- Holds the fixed end of a small cable chain beside an upright axis; the other end rides on a moving laser head.
- Datum: the axis profile's mid-width (a) and its back (h = 0, positive toward the head).
- Profile: 80 mm wide, with a slot along its back at a = 31 that takes M5 nuts.
- Chain: bends at 48 mm radius. Its fixed end link is 24 long and 15 wide, and is held by two M3 screws 12 mm apart along the axis. The link's floor must face outward at a = 63, centred on h = 62.
- Nothing may stand between a = −46 and 40 in front of the profile, where the carriage passes.
- Worst load: a snagged chain, pulled along the axis by the drive's 90 N.
- One per machine, 20 a year, indoors.

The link has to stand out in front, yet the only fixing is on the profile's back. One bend does it: an L of 3 mm 5052 sheet, which bends without cracking at a 3 mm inside radius. Laser and press brake suit 20 a year without tooling.

The short leg lies on the back and has two 5.5 mm holes, 20 mm apart along the slot. Two screws stop it from swivelling, and the nuts let me slide it to the right height. The long leg rises 20 mm outside the profile, clear of the carriage, with its outer face at a = 63, and ends at h = 72, just past the link.

The strip is 40 mm wide. A snag twists the short leg: 3 × 90 × 63.5 / (40 × 3²) = 48 MPa, well inside what this sheet bears. The link's two M3 threads are tapped straight into the 3 mm, enough for a chain that weighs a few newtons.

The model, in FreeCAD:

```python
"""Chain anchor."""

import math

import FreeCAD as App
import Part
from FreeCAD import Vector

CLEAR = {3: 3.4, 4: 4.5, 5: 5.5, 6: 6.6, 8: 9}
SLOT_AS = (-10, 31)
LINK_H = 10
LINK_SCREW = 6
Z_CHAIN_R = 48
Z_CHAIN_H = 62
ANCHOR_T, ANCHOR_R, ANCHOR_L, ANCHOR_A0, ANCHOR_H, ANCHOR_SCREW = 3, 3, 40, 22, 72, 10
HEAD_W = 46
ANCHOR_A1 = 2 * Z_CHAIN_R - HEAD_W / 2 - LINK_H
UP = Vector(0, 0, 1)
EAST = Vector(1, 0, 0)


def bore(d, depth, point, way):
    return Part.makeCylinder(d / 2, depth, point, -way)


ANCHOR_LINK_HOLES = [(ANCHOR_A1, l, Z_CHAIN_H) for l in (-LINK_SCREW, LINK_SCREW)]

# centre of the bend, and its outer radius
bend_a, bend_h = ANCHOR_A1 - ANCHOR_T - ANCHOR_R, ANCHOR_R
outer_r = ANCHOR_R + ANCHOR_T


def at(a, h):
    return Vector(a, -ANCHOR_L / 2, h)


def on_bend(r):
    d = r * math.sqrt(0.5)
    return at(bend_a + d, bend_h - d)


p1 = at(ANCHOR_A0, -ANCHOR_T)
p2 = at(bend_a, -ANCHOR_T)
p3 = at(ANCHOR_A1, bend_h)
p4 = at(ANCHOR_A1, ANCHOR_H)
p5 = at(ANCHOR_A1 - ANCHOR_T, ANCHOR_H)
p6 = at(ANCHOR_A1 - ANCHOR_T, bend_h)
p7 = at(bend_a, 0)
p8 = at(ANCHOR_A0, 0)
profile = Part.Wire([
    Part.LineSegment(p1, p2).toShape(),
    Part.Arc(p2, on_bend(outer_r), p3).toShape(),
    Part.LineSegment(p3, p4).toShape(),
    Part.LineSegment(p4, p5).toShape(),
    Part.LineSegment(p5, p6).toShape(),
    Part.Arc(p6, on_bend(ANCHOR_R), p7).toShape(),
    Part.LineSegment(p7, p8).toShape(),
    Part.LineSegment(p8, p1).toShape(),
])
anchor = Part.Face(profile).extrude(Vector(0, ANCHOR_L, 0))

holes = [bore(CLEAR[5], ANCHOR_T, Vector(SLOT_AS[1], l, 0), UP) for l in (-ANCHOR_SCREW, ANCHOR_SCREW)]
holes += [bore(3, ANCHOR_T, Vector(*point), EAST) for point in ANCHOR_LINK_HOLES]
anchor = anchor.cut(holes)

result = anchor
Part.show(result)
```
